Rows of four power transistors or diodes have to be pressed flat on a heat sink for the life of a power supply, through heating and cooling. Please design one part that holds a whole row, with about 20 N on each device.

Datum: the heat sink's face, the board's surface and the middle of the row. The devices are 16 mm wide at 19 mm pitch. Their bodies reach from 4 to 25 mm above the board, and their fronts are 5.25 mm off the heat sink's face, pad included. The heat sink has two M3 threads, 19 mm either side of the middle and 40.9 mm up; its face reaches at least 44 mm above the board. In the tightest place another heat sink's fins stand 11 mm off this face.

There are three rows in each supply, so we need 150,000 a year.

A rigid bar would load four devices of slightly different thickness unevenly, so each device gets its own spring finger on a common foot. The material is 0.6 mm stainless spring steel 301, stamped and bent in a progressive die, then tumbled.

The foot is 9 mm high and 73 mm wide. Slots 3 mm wide divide the rest into four fingers of 16 mm, one as wide as each device. Each screw sits above the slot between two fingers and so holds a pair.

A finger leaves the foot at 39°, passes over the device's edge and comes back at 21°. Its tip lands 15.9 mm above the board, 1.4 mm from the middle of the body, so the device is pressed flat and not tipped. The crown stays within 8 mm of the heat sink, 3 mm clear of the next one's fins.

At 20 N and a 19 mm lever the root sees 380 / 0.96 = 400 MPa, which hard 301 strip takes elastically. Bends have an inside radius of 3.6 mm, six times the thickness.

A clip bent to the shape in which its fingers lie on the devices, with the tips 5.25 mm off the heat sink, would only touch them and press with 0 N, not 20 N. With the foot held flat, 20 N moves a tip by 20 × 2820 / (190 000 × 0.288) = 1.0 mm, where 2820 mm³ is the square of the lever summed along the finger. The foot gives about as much again, for its lower edge lifts below the screws. A quarter of its width carries each finger, the lever grows from 19.1 mm at the root to 25 mm at the screws, and the moment fades to nothing at the top edge, 3.1 mm higher. The sum is (25³ − 19.1³) / 3 + 25² × 3.1 / 3 = 3530 mm³, and the tip moves by a further 20 × 3530 / (190 000 × 0.329) = 1.1 mm.

The model therefore shows the free shape, with the tips 2.1 mm further in, 3.15 mm off the heat sink's face. Each finger is turned in by 6° at its first bend, next to the foot, from 45° to 39°. This puts the crown 6.9 mm off the face, and the load brings it out by about 1.1 mm, to just within 8 mm. A change at the last bend would leave the crown about 1 mm further out. The sum for the foot leaves out the screws' heads and the twist beside them, so the first bend is then adjusted in the die until each finger of a clip screwed to a heat sink presses with 20 N at 5.25 mm.

The model, in CadQuery:

```python
"""Device clip. A foot on the heat sink, and a spring finger for each device.
Drawn in the free shape to which the fingers are bent; on the devices their tips stand further out by CLIP_GIVE."""

from math import cos, radians, sin
import cadquery as cq

CLEAR_D = 3.3
SINK_H = 44
FINS = 9
FIN_T = 1.4
FIN_PITCH = 4.8
DEVICE_PITCH = 19
DEVICE_T = 5
FIN_GAPS = [SINK_H - (FIN_T + FIN_PITCH) / 2 - k * FIN_PITCH for k in range(FINS - 1)]     # tapped holes open between fins
PAD_T = 0.25
CLIP_T, CLIP_R, CLIP_TOP, CLIP_FOOT, CLIP_RAMP, CLIP_OUT, CLIP_IN, FINGER_W = 0.6, 3.6, SINK_H, 9, 7.2, 39, 21, 16
CLIP_GIVE = 2.1     # 20 N moves a tip this far, finger and foot together
CLIP_W, CLIP_BACK = 3 * DEVICE_PITCH + FINGER_W, CLIP_FOOT - 0.5
CLIP_SCREWS = [(x, FIN_GAPS[0]) for x in (-DEVICE_PITCH, DEVICE_PITCH)]


def around(centre, radius, angle):
    """The point (y, z) at an angle on a circle."""
    return (centre[0] + radius * cos(radians(angle)), centre[1] + radius * sin(radians(angle)))


CLIP_MID_R = CLIP_R + CLIP_T / 2
CLIP_CROWN = CLIP_T / 2 + CLIP_RAMP * sin(radians(CLIP_OUT)) + CLIP_MID_R * (1 - 2 * cos(radians(CLIP_OUT)) + cos(radians(CLIP_IN)))
CLIP_TIP = (CLIP_CROWN - PAD_T - DEVICE_T + CLIP_GIVE - CLIP_T / 2 * cos(radians(CLIP_IN))) / sin(radians(CLIP_IN))

# bend centres, and the run of the tip
knee = (-CLIP_T - CLIP_R, CLIP_TOP - CLIP_FOOT)
ramp = around(knee, 2 * CLIP_MID_R, -CLIP_OUT)
crown = (ramp[0] - CLIP_RAMP * sin(radians(CLIP_OUT)), ramp[1] - CLIP_RAMP * cos(radians(CLIP_OUT)))
tip_y, tip_z = CLIP_TIP * sin(radians(CLIP_IN)), -CLIP_TIP * cos(radians(CLIP_IN))

CLIP_OUTER = CLIP_R + CLIP_T
CROWN_START, CROWN_MID, CROWN_END = 180 - CLIP_OUT, 180 + (CLIP_IN - CLIP_OUT) / 2, 180 + CLIP_IN
tip_end = around(crown, CLIP_OUTER, CROWN_END)

clip = (
    cq.Workplane("YZ")
    .moveTo(0, CLIP_TOP)
    .lineTo(0, CLIP_TOP - CLIP_FOOT)
    .threePointArc(around(knee, CLIP_OUTER, -CLIP_OUT / 2), around(knee, CLIP_OUTER, -CLIP_OUT))
    .lineTo(*around(crown, CLIP_R, CROWN_START))
    .threePointArc(around(crown, CLIP_R, CROWN_MID), around(crown, CLIP_R, CROWN_END))
    .line(tip_y, tip_z)
    .lineTo(tip_end[0] + tip_y, tip_end[1] + tip_z)
    .lineTo(*tip_end)
    .threePointArc(around(crown, CLIP_OUTER, CROWN_MID), around(crown, CLIP_OUTER, CROWN_START))
    .lineTo(*around(knee, CLIP_R, -CLIP_OUT))
    .threePointArc(around(knee, CLIP_R, -CLIP_OUT / 2), around(knee, CLIP_R, 0))
    .lineTo(-CLIP_T, CLIP_TOP)
    .close()
    .extrude(CLIP_W / 2, both=True)
)

slots = (
    cq.Workplane("XY", origin=(0, 0, CLIP_TOP - CLIP_BACK))
    .rarray(DEVICE_PITCH, 1, 3, 1)
    .rect(DEVICE_PITCH - FINGER_W, 30)
    .extrude(-SINK_H)
)
screws = cq.Workplane("XZ").pushPoints(CLIP_SCREWS).circle(CLEAR_D / 2).extrude(CLIP_T, both=True)

result = clip.cut(slots).cut(screws)
```
